Up to four of these cassettes stack in a fibre drawer, each storing 12 spliced pigtails at a radius of 30 mm or more; four, plus 7.5 mm of cover and nut, must fit in 41 mm, and 8,000 a year are needed for -40 to 80 °C. From the centre of the underside, an M5 stud with a 6.5 mm flange stands at the origin with an 8 mm nut shank around it, and M4 studs with flanges 5.5 mm wide and 1 mm high stand at x ±21. A splice holder, 28.6 mm in x, 76.6 mm in y and 5.5 mm high, lies on the floor and has eyes 3.6 x 3.4 mm and 4.65 mm deep at y ±13.5, while the cover brings 3 mm holes at x ±72.5, y ±6.5 and two clasps 5.5 mm wide, outer faces at x ±72.8, whose 0.55 mm barbs must catch 5.7 mm below the cassette's top.

Four in the 33.5 mm left allow 8 mm each. I mould it in PC-ABS with a 1.3 mm floor and 1.6 mm walls. Guide walls of 44.4 mm inner radius set the width at 92 mm and leave a 6 mm lane past the holder; the length is 155 mm. Inner walls of 30.8 mm outer radius keep a coil from being drawn right in.

Twelve tabs, 1.2 mm thick, keep the fibres down. Each has a window in the floor below it, so the mould forms it without a slide. Only the 2.6 mm holes in the long walls need slides.

The centre bore is 8.5 mm for the nut's shank, and its boss carries the clamping force. The guide bores are 5 mm, widened below for the studs' flanges. Split posts with 0.3 mm barbs grip the holder's eyes. Four 2.4 mm pegs key into the cover's holes, or into the end windows of the next cassette. Under each end tab a rib at x 73 catches the clasp.

The model, in CadQuery:

```python
"""Cassette."""

from math import atan2, radians, tan
import cadquery as cq

CASSETTE_L = 155
CASSETTE_W = 92
CASSETTE_H = 8
END_W, STEP_X = 81, (49, 55)
BASE = 1.3
RIM = 1.6
LEAF = 1.2
BLOCK_W, BLOCK_L = 36, 7.5
CHEEKS, CHEEK_L, CHEEK_ANGLE = ((60, -35), (71, -32)), 9, -50
COIL_X, COIL_R, COIL_ARC = 15, CASSETTE_W / 2 - RIM / 2, 35  # the coil springs out against the guide walls and the long walls
MANDREL_X, MANDREL_R, MANDREL_ARC = 8, 30, 20  # inner walls, which stop a fibre that is pulled
SIDE_TAB_X, COIL_TAB_ANGLE = 35, 25
PEG_AT, PEG_D, PEG_H = (72.5, 6.5), 2.4, 1.2  # key each cassette to the next one, or to the cover
CLASP_X = 72.8
CLASP_W = 5.5
CATCH_X, CATCH_DEPTH, CATCH_W = CLASP_X + 0.2, 5.7, 8  # the rib that each snaps under
GUIDE_X = 21
WALL_HOLES, WALL_HOLE_D = (5, 15, 30, 40), 2.6
TIE_NOTCHES = ((20.5, CASSETTE_W / 2, 4.5), (61, END_W / 2, 3), (67, END_W / 2, 3))  # x, y, width
NOTCH_H = 2.2
POST_Y, HOOK_X, HOOK_T, HOOK_W, HOOK_H, BARB = 13.5, 1.9, 1, 3, 7.8, 0.3
BOSS_D, BOSS_BORE = 12, 8.5
EYE_H = 4.65
BARB_ROOM = 0.2
DRAFT, FINE_DRAFT, SHUT_OFF = 1, 0.5, 3
SIGNS = (1, -1)
QUARTERS = [(a, b) for a in SIGNS for b in SIGNS]


def spot(x, y, angle=0):
    """A place on the floor, turned about the vertical."""
    return cq.Location((x, y, 0), (0, 0, angle))


ENDS = [spot(0, 0), spot(0, 0, 180)]


def slope(height, degrees):
    return height * tan(radians(degrees))


def mirrored(corners):
    """A whole outline from its right half."""
    return corners + [(-x, y) for x, y in reversed(corners)]


def frustum(low, high):
    """A drafted block between two rectangles (z, x0, x1, width)."""
    wires = [
        cq.Wire.makePolygon(
            [cq.Vector(x0, -width / 2, z), cq.Vector(x1, -width / 2, z),
             cq.Vector(x1, width / 2, z), cq.Vector(x0, width / 2, z)],
            close=True,
        )
        for z, x0, x1, width in (low, high)
    ]
    return cq.Solid.makeLoft(wires, True)


CASSETTE_EDGE = mirrored([(STEP_X[0], -CASSETTE_W / 2), (STEP_X[1], -END_W / 2), (CASSETTE_L / 2, -END_W / 2),
                          (CASSETTE_L / 2, END_W / 2), (STEP_X[1], END_W / 2), (STEP_X[0], CASSETTE_W / 2)])
ROOT = RIM - 0.2  # a tab begins so far from the outside of its wall
TABS = ([(spot(a * SIDE_TAB_X, b * (CASSETTE_W / 2 - ROOT), -90 * b), 14, 6) for a, b in QUARTERS]
        + [(end * spot(CASSETTE_L / 2 - ROOT, 0, 180), 8, 16) for end in ENDS]
        + [(end * spot(COIL_X, 0, COIL_TAB_ANGLE * s) * spot(COIL_R + RIM / 2 - ROOT, 0, 180), 10, 6) for end in ENDS for s in SIGNS]
        + [(end * spot(MANDREL_X + MANDREL_R + RIM / 4, 0), 15, 6) for end in ENDS])
HOOKS = [spot(a * HOOK_X, b * POST_Y, 90 - 90 * a) for a, b in QUARTERS]
HOOK_Z = BASE + EYE_H + BARB_ROOM
NOTCHES = [(spot(a * x, b * y, -90 * b), w) for x, y, w in TIE_NOTCHES for a, b in QUARTERS if (a, b) != (1, -1) or x < STEP_X[0]]
WALL_HOLE_PLACES = [(s * x, CASSETTE_H / 2) for x in WALL_HOLES for s in SIGNS]


def cassette_hollows():
    """What opens to the underside: a window under each tab and barb, the lower tie notches, room for the studs' flanges."""
    def window(x0, x1, width, height, root_draft=FINE_DRAFT):
        grow = slope(height, SHUT_OFF)
        return frustum((0, x0 - slope(height, root_draft), x1 + grow, width + 2 * grow), (height, x0, x1, width))

    hollows = cq.Workplane()
    for place, length, width in TABS:
        hollows = hollows.union(window(0, length + 0.5, width + 0.4, CASSETTE_H - LEAF).moved(place))
    for place in HOOKS:
        hollows = hollows.union(window(-0.06, 1.5, HOOK_W + 0.4, HOOK_Z, SHUT_OFF).moved(place))
    for place, width in NOTCHES:
        hollows = hollows.union(window(0, 3.5, width, NOTCH_H).moved(place))
    for s in SIGNS:
        hollows = hollows.union(cq.Solid.makeCone(3.35, 3.3, 1.6, cq.Vector(s * GUIDE_X, 0, 0)))
    return hollows


def guide_wall(radius, angle):
    """A curved, drafted wall with round ends, about the origin."""
    foot = RIM / 2
    top = foot - slope(CASSETTE_H, DRAFT)
    wall = (
        cq.Workplane("XZ")
        .polyline([(radius - foot, 0), (radius + foot, 0), (radius + top, CASSETTE_H), (radius - top, CASSETTE_H)])
        .close()
        .revolve(2 * angle, (0, 0, 0), (0, 1, 0))
        .rotate((0, 0, 0), (0, 0, 1), -angle)
    )
    round_end = cq.Solid.makeCone(foot, top, CASSETTE_H, angleDegrees=180)
    for s in SIGNS:
        wall = wall.union(round_end.moved(spot(0, 0, s * angle) * spot(radius, 0, 90 - 90 * s)))
    return wall


def cassette_body():
    """The cassette without the holes in its long walls."""
    body = cq.Workplane().polyline(CASSETTE_EDGE).close().extrude(BASE, taper=DRAFT)

    # rim, open to the fibres at all four corners
    step = (CASSETTE_W - END_W) / 2
    run = STEP_X[1] - STEP_X[0]
    inset = RIM * tan(atan2(step, run) / 2)
    side_y, end_y = CASSETTE_W / 2 - RIM, END_W / 2 - RIM
    far_rim = mirrored([(STEP_X[0] - inset, side_y), (STEP_X[1] - inset, end_y), (CASSETTE_L / 2, end_y),
                        (CASSETTE_L / 2, END_W / 2), (STEP_X[1], END_W / 2), (STEP_X[0], CASSETTE_W / 2)])
    near_rim = [(-STEP_X[0], -CASSETTE_W / 2), (STEP_X[0], -CASSETTE_W / 2),
                (STEP_X[0], -side_y + inset * step / run), (STEP_X[0] - inset, -side_y),
                (inset - STEP_X[0], -side_y), (inset - STEP_X[1], -end_y),
                (-CASSETTE_L / 2, -end_y), (-CASSETTE_L / 2, -END_W / 2), (-STEP_X[1], -END_W / 2)]
    for corners in (far_rim, near_rim):
        body = body.union(cq.Workplane().polyline(corners).close().extrude(CASSETTE_H, taper=DRAFT))

    # end blocks
    x0, x1, y1 = CASSETTE_L / 2 - BLOCK_L, CASSETTE_L / 2, BLOCK_W / 2
    end_block = (
        cq.Workplane()
        .polyline([(x0, -y1), (x1, -y1), (x1, y1), (x0, y1),
                   (x0, y1 - RIM), (x1 - RIM, y1 - RIM), (x1 - RIM, RIM - y1), (x0, RIM - y1)])
        .close()
        .extrude(CASSETTE_H, taper=DRAFT)
    )
    for end in ENDS:
        body = body.union(end_block.val().moved(end))

    for x, y in CHEEKS:  # cheeks of the angled entry
        body = body.union(
            cq.Workplane(origin=(x, y, 0))
            .transformed(rotate=(0, 0, CHEEK_ANGLE))
            .rect(CHEEK_L, RIM)
            .extrude(CASSETTE_H, taper=DRAFT)
        )

    for x, radius, angle in ((COIL_X, COIL_R, COIL_ARC), (MANDREL_X, MANDREL_R, MANDREL_ARC)):  # guide walls
        wall = guide_wall(radius, angle)
        for end in ENDS:
            body = body.union(wall.val().moved(end * spot(x, 0)))

    lean = slope(CASSETTE_H, DRAFT)
    for x, outside, bore in ((0, BOSS_D, BOSS_BORE), (GUIDE_X, 9.4, 5), (-GUIDE_X, 9.4, 5)):  # bosses round the studs
        foot = cq.Vector(x, 0, 0)
        body = body.union(cq.Solid.makeCone(outside / 2, outside / 2 - lean, CASSETTE_H, foot))
        body = body.cut(cq.Solid.makeCone(bore / 2, bore / 2 + lean, CASSETTE_H, foot))

    for place, length, width in TABS:
        tab = (
            cq.Workplane(origin=(-0.6, 0, CASSETTE_H - LEAF))
            .box(length + 0.6, width, LEAF, centered=(False, True, False))
            .edges("|Z and >X")
            .fillet(2.5)
        )
        body = body.union(tab.val().moved(place))

    for a, b in QUARTERS:
        body = body.union(cq.Solid.makeCone(PEG_D / 2, PEG_D / 2 - 0.2, PEG_H, cq.Vector(a * PEG_AT[0], b * PEG_AT[1], CASSETTE_H)))

    # half of a split post that grips an eye of the splice holder
    barb = (
        cq.Workplane("XZ")
        .polyline([(-0.3, HOOK_Z), (BARB, HOOK_Z), (BARB, HOOK_Z + 0.3), (-0.3, HOOK_H)])
        .close()
        .extrude(HOOK_W / 2 - 0.1, both=True)
    )
    post = frustum((0, -HOOK_T - slope(HOOK_H, SHUT_OFF), 0, HOOK_W), (HOOK_H, -HOOK_T, -0.08, HOOK_W - 0.15))
    hook = cq.Workplane(obj=post).union(barb)
    for place in HOOKS:
        body = body.union(hook.val().moved(place))

    body = body.cut(cassette_hollows())

    # under each end tab a rib for the cover's clasp, and the way down to it
    mouth = CATCH_X - slope(CATCH_DEPTH, FINE_DRAFT)
    rib = frustum((CASSETTE_H - CATCH_DEPTH, CATCH_X, CATCH_X + LEAF, CATCH_W), (CASSETTE_H - LEAF, mouth, CATCH_X + LEAF + 0.1, CATCH_W + 0.2))
    way = frustum((CASSETTE_H - LEAF, mouth - 2.2, mouth, CLASP_W + 1), (CASSETTE_H, mouth - 2.3, mouth + 0.1, CLASP_W + 1.2))
    for end in ENDS:
        body = body.union(rib.moved(end)).cut(way.moved(end))

    for place, w in NOTCHES:
        body = body.cut(frustum((CASSETTE_H - NOTCH_H, -1, 3, w), (CASSETTE_H, -1, 3, w + 0.2)).moved(place))
    return body


cassette = cassette_body()
for s in SIGNS:
    cassette = cassette.cut(
        cq.Workplane("XZ", origin=(0, s * CASSETTE_W / 2, 0))
        .pushPoints(WALL_HOLE_PLACES)
        .circle(WALL_HOLE_D / 2)
        .extrude(s * RIM)
    )

result = cassette
```
